Users of a spice mill change its fineness by lifting a curved screen out of the chamber with bare fingers. The screen needs something to hold it by.

- Screen: 82.8 mm high, standing on the chamber's floor. Its inner face is at radius 78.86 mm from the rotor's axis, and the part is welded to that face.
- The liner on both sides leaves 60° of the screen open to the chamber.
- Hammers sweep to radius 75 mm, between 4 and 64 mm above the floor.
- The shut lid's underside is at least 83 mm above the floor.
- The screen also fits its pocket upside down. The hammers must then still run free.
- The powder opening ends 68 mm above the floor and must stay clear in normal use.
- It touches food: no rust, no sharp corners toward the fingers.
- Quantity: 1,500 a year.

A flat ledge along the screen's top edge is enough for fingertips to hook under. It is cut by laser from 2.28 mm sheet in 304 and needs no bending.

The ledge stands 8 mm into the chamber and spans 40°, about 50 mm along its inner edge, which is room for two or three fingers. It stays inside the 60° that the liner leaves open. Its two inner corners are rounded to 4 mm.

At 8 mm wide it reaches in to radius 70.9 mm, which is inside the hammers' circle, so its height matters. It lies flush with the screen's top edge. There it is 16.5 mm above the hammers and well above the powder opening. If the screen is put in upside down, the ledge lies on the floor and takes up 2.28 of the 4 mm under the hammers. That leaves 1.7 mm. Each millimetre lower on the screen would take a millimetre from this clearance.

CAD program (CadQuery, mm):

```python
"""Screen grip. The origin is on the rotor's axis, level with the ledge's underside, 80.52 mm above the chamber's floor."""

import math

import cadquery as cq

BOWL_BORE = 164
LINER_D = BOWL_BORE - 0.2
SCREEN_T = 0.76
SCREEN_FRAME_T = 2.28
GRIP_W, GRIP_ARC = 8, 40  # a ledge by which the screen is lifted out
SCREEN_R = LINER_D / 2 - SCREEN_FRAME_T


def arc_wall(inner, outer, arc):
    """Part of a ring, evenly about +x."""
    c, s = math.cos(math.radians(arc / 2)), math.sin(math.radians(arc / 2))
    return (
        cq.Workplane("XY")
        .moveTo(inner * c, -inner * s)
        .lineTo(outer * c, -outer * s)
        .threePointArc((outer, 0), (outer * c, outer * s))
        .lineTo(inner * c, inner * s)
        .threePointArc((inner, 0), (inner * c, -inner * s))
        .close()
    )


grip = (
    arc_wall(SCREEN_R - SCREEN_T - GRIP_W, SCREEN_R - SCREEN_T, GRIP_ARC)
    .extrude(SCREEN_FRAME_T)
    .edges("|Z")
    .edges("<X")
    .fillet(GRIP_W / 2)
)

result = grip
```
